An infrared sensor must look out through the end panel of an underwater robot, down to 4 m, and stay dry. The robot is flooded, so water stands behind the panel too. It is a potted cylinder, 13.1 across and 31 long, with its lead at the back. We need the piece that holds it and lets it see: 6,000 a year.

Take the sensor's axis as z, pointing out, with z = 0 on the ends of two bosses behind the panel. They lie at x = -12.5, y = ±9.5. Thread-forming screws 3.9 x 19 come through them from outside, with heads seated at z = 5.2 (upper) and 9.8 (lower).

The panel's hole is 18.6 at its narrowest, and its leaning outer face crosses the axis at about z = 9. Behind the panel, a deck lies 13.5 below the axis, a wall at x = -26, and a foam block at x = 14 from z = -14 inward.

Clear polycarbonate passes near infrared and takes knocks, so holder and window can be one moulding with no joint on the outer face.

It is a cup 18 across, closed in front by a window 2.2 thick. A rim round the window stands at z = 12, proud of the panel and 0.8 above the window, and takes the scratches. The bore is 13.9 at the back and narrows to about 13.2, so the sensor centres itself at the front while potting fills the gap round it. A bore only as deep as the sensor is long, 31, would end with it at z = -22: no potting would cover the sensor's back, and the root of its lead would lie bare in the water. So the bore is 35 deep and the cup reaches back to z = -26, and 4 of potting close it.

An ear 2.5 thick lies against the panel's two bosses. It is 26.6 high, which just clears the deck. Its own bosses reach back to z = -14, because the upper screw's tip comes to z = -13.8. The lower screw goes in by 9.2, and behind its point, which is 3 long, its full thread still holds over 6. The screw holes go right through and are cored by the mould.

The model, in FreeCAD:

```python
"""Sensor window. A clear cup that looks through the panel, with an ear for its two screws; z points out of the robot, y up."""

import math
import FreeCAD as App
import Part
from FreeCAD import Vector

FINE = math.tan(math.radians(0.55))  # draft in bores, on ribs and on seats
PILOT = 3.1
SENSOR_X, SENSOR_Z, SENSOR_D = -166, 116, 18
SENSOR_SCREWS = [(SENSOR_X - 12.5, SENSOR_Z + s * 9.5) for s in (1, -1)]
SENSOR_FACE, SENSOR_SEAT, SENSOR_BACK = 184, 172, 150
POTTING = 4  # over the sensor's back and the root of its lead


def boss(tip, root, d):
    """A boss that is d across at its tip and grows by its draft toward its root."""
    way = root - tip
    return Part.makeCone(d / 2, d / 2 + FINE * way.Length, way.Length, tip, way)


def cored(mouth, floor, d):
    """A cored hole that is d across at its mouth and narrows by its draft."""
    way = floor - mouth
    return Part.makeCone(d / 2, d / 2 - FINE * way.Length, way.Length, mouth, way)


def turned(profile):
    """A profile of (along, radius) revolved about z."""
    points = [Vector(r, 0, a) for a, r in profile]
    wire = Part.makePolygon(points + points[:1])
    return Part.Face(wire).revolve(Vector(0, 0, 0), Vector(0, 0, 1), 360)


r, spots = SENSOR_D / 2, [(x - SENSOR_X, z - SENSOR_Z) for x, z in SENSOR_SCREWS]
face, back = SENSOR_FACE - SENSOR_SEAT, SENSOR_BACK - SENSOR_SEAT - POTTING

ear = Part.makeBox(12, 26.6, 2.5, Vector(-17, -13.3, -2.5))
ear = ear.makeFillet(3.5, [e for e in ear.Edges if abs(e.Length - 2.5) < 1e-6])
flange = Part.makeCylinder(r + 2, 2.5, Vector(0, 0, -2.5))
cup = turned([(face - 0.8, 0), (face - 0.8, r - 2.2), (face, r - 1.6), (face, r - 0.6), (face - 0.6, r - 0.1), (0, r), (-2.5, r + 0.4), (back, r + 0.15), (back, 0)])

window = flange.fuse(ear).removeSplitter()
window = window.fuse(cup).removeSplitter()
window = window.fuse([boss(Vector(x, y, -14), Vector(x, y, -2), 7.2) for x, y in spots]).removeSplitter()
window = window.cut([cored(Vector(x, y, 1), Vector(x, y, -15), PILOT + 0.15) for x, y in spots])
window = window.cut(cored(Vector(0, 0, back - 1), Vector(0, 0, face - 3), 13.9))  # the sensor is potted in here

result = window.removeSplitter()
Part.show(result)
```
